A small operator's console stands on a machine's deck. Its body is a bent hood, open at both ends; this part closes one end.

Side view, in mm from the console's front edge and the deck: the outer faces run through (6, 3), (112, 3), (140, 75), (113, 153), (73, 153) and (0, 22).
- The hood is 3 mm aluminium, bent to 7 mm outside radius, and ends 102 mm from the console's middle. It is welded to this part.
- The hood covers the faces from (140, 75) over the top and down the front to (6, 3). A removable 2 mm base closes the bottom and the lower back. It is screwed up against the bars below, and ends 0.5 mm short of this part.
- Two 10 mm square aluminium bars, centred 24 and 96 mm from the front and 10 mm above the deck, butt against its inner face and are welded too.
- The console may be 225 mm wide at most.
- Hands rest on this end, and sleeves brush past it.
- Painted after welding. 200 a year.

Sheet of the hood's thickness would leave a sharp welded edge just where a hand rests. I use 8 mm plate and round its outer edge on the mill with a 6 mm radius. That leaves 2 mm of straight flank next to the hood for the weld to be dressed against.

The outline is the side view itself, laser-cut, with 7 mm at every corner, so plate and bent hood meet flush. The material is 5052, which welds well to the aluminium hood and bars.

The plate stands between 102 and 110 mm from the middle. With its opposite number the console comes to 220 mm, inside the limit. It has no holes: everything is held by welds on the inner side, and the outside stays plain for paint. The bars are welded on their sides and top only, since the base lies against their undersides.

The part in build123d (millimetres):

```python
"""Far console cheek."""

import math
from functools import cache
from build123d import *

console_half = 110
console_r = 7
console_side = [(6, 3), (112, 3), (140, 75), (113, 153), (73, 153), (0, 22)]
console_cheek = 8
console_round = 6
X = (1, 0, 0)
Y = (0, 1, 0)
Z = (0, 0, 1)
ADD = Mode.ADD


def path(points, closed):
    """Lines through points (x, y), with an arc at each (x, y, radius)."""
    corners, runs = [Vector(p[0], p[1]) for p in points], []
    for k, p in enumerate(corners):
        r = points[k][2] if len(points[k]) > 2 else 0
        if not r:
            runs.append((p, None, p))
            continue
        a, b = (corners[k - 1] - p).normalized(), (corners[(k + 1) % len(corners)] - p).normalized()
        half = math.acos(a.dot(b)) / 2
        runs.append((p + a * (r / math.tan(half)), p + (a + b).normalized() * (r / math.sin(half) - r), p + b * (r / math.tan(half))))
    edges = []
    for k, (start, middle, end) in enumerate(runs):
        if middle is not None:
            edges.append(Edge.make_three_point_arc(start, middle, end))
        if (closed or k + 1 < len(runs)) and (runs[(k + 1) % len(runs)][0] - end).length > 1e-6:
            edges.append(Edge.make_line(end, runs[(k + 1) % len(runs)][0]))
    return edges


def outline(points, holes=()):
    """A sketch inside points, less round holes (x, y, diameter)."""
    return Face(Wire(path(points, True)), [Wire.make_circle(d / 2, Plane((x, y, 0))) for x, y, d in holes])


def prism(sketch, axis, a, b, mode=ADD):
    """Extrudes from a to b along an axis; the sketch is (x, y) for Z, (x, z) for Y and (y, z) for X."""
    plane = {Z: Plane.XY.offset(a), Y: Plane.XZ.offset(-a), X: Plane.YZ.offset(a)}[axis]
    extrude(plane * sketch, amount=b - a, dir=axis, mode=mode)


console_room = console_half - console_cheek


def console_cheek_part(side):
    with BuildPart() as p:
        prism(outline([(*q, console_r) for q in console_side]), Y, *(side * console_room, side * console_half)[::side])
        fillet(p.faces().sort_by(Axis.Y)[-(side > 0)].edges(), console_round)
    return p.part


@cache
def make_far_console_cheek():
    return console_cheek_part(1)


result = make_far_console_cheek()
```
